Design the pivot for the pawl that keeps a clockwork automaton wound. It stands on a brass plate 2 mm thick, 13 mm from the axis of the ratchet wheel, whose teeth lie between 6.3 and 7.5 mm radius. The pawl is 1.5 mm thick, lies flat on the plate and must swing freely without lifting off; its boss is 6.6 mm across, and both its bore and the hole in the plate will be made to suit. A rough hand puts up to 1.5 N m on the wheel, all of it held by this one pawl. There is 24 mm of free height over the plate, the work is in plain view, and 150 are needed a year.

At a mean tooth radius of 7, 1.5 N m is about 215 N on the stud. It acts at the pawl's half thickness, 0.8 over the plate, so the moment at the plate is about 170 N mm. A seat of 3.5 sees 40 MPa from that, and presses on the plate's hole with 215 / (3.5 x 2) = 31 MPa on average. The hole must also keep the stud from leaning: about the plate's half thickness the moment is 215 x 1.8 = 387 N mm, which adds 6 x 387 / (3.5 x 2²) = 166 MPa, so the hole's edge sees about 200. Half-hard brass yields at about 300 or more and stands that; soft brass yields at about 100 and would let the stud lean, so the plate must be half-hard.

The stud is turned from 303 stainless. The seat is 3.53 for a press fit in a 3.5 hole. The running part is 3.96, so its step stops the stud at the plate's face. A 5.5 collar starts 1.65 up: it keeps the pawl down and leaves it 0.15 of play. Above the collar are a 2.8 neck and a 3.4 ball, whose top is 10.7 over the plate; with its seat the stud is 12.7 long. The seats are turned first, then the bar is turned round for the ball.

The part in CadQuery (millimetres):

```python
"""Click stud."""

import cadquery as cq

RUN = 0.04  # off a shaft that runs in a reamed hole
PRESS = 0.03  # on a shaft that is pressed into one
SHAKE = 0.15  # end play of the pawl
LEAD_IN = 0.3
PLATE_T = 2
PAWL_T = 1.5
CLICK_STUD_D, CLICK_SEAT_D = 4, 3.5  # for 215 N when a hand winds against the full spring


def profile(*points):
    """Half of a turned piece, through (radius, z) points."""
    return cq.Workplane("XZ").polyline(points).close()


def stepped(start, *steps, bore=0, edge=LEAD_IN):
    """Half of a stepped shaft from z = start: each step is (diameter, the z where it ends), and every outer corner is chamfered."""
    radii, heights = [bore / 2, *(d / 2 for d, _ in steps), bore / 2], [start, *(z for _, z in steps)]
    points = [(bore / 2, start)]
    for k in range(1, len(steps) + 1):
        r, low, high = radii[k], heights[k - 1], heights[k]
        first, last = (min(edge, (r - radii[n]) / 3, (high - low) / 4) for n in (k - 1, k + 1))
        points += [(r - first, low), (r, low + first)] if first >= 0.05 else [(r, low)]
        points += [(r, high - last), (r - last, high)] if last >= 0.05 else [(r, high)]
    return profile(*points, (bore / 2, heights[-1]))


shoulder = PAWL_T + SHAKE
stud = (
    stepped(-PLATE_T, (CLICK_SEAT_D + PRESS, 0), (CLICK_STUD_D - RUN, shoulder), (5.5, shoulder + 1), (2.8, 8.5), edge=0.2)
    .revolve(360, (0, 0, 0), (0, 1, 0))
    .union(cq.Workplane("XY", origin=(0, 0, 9)).sphere(1.7))
)

result = stud
```
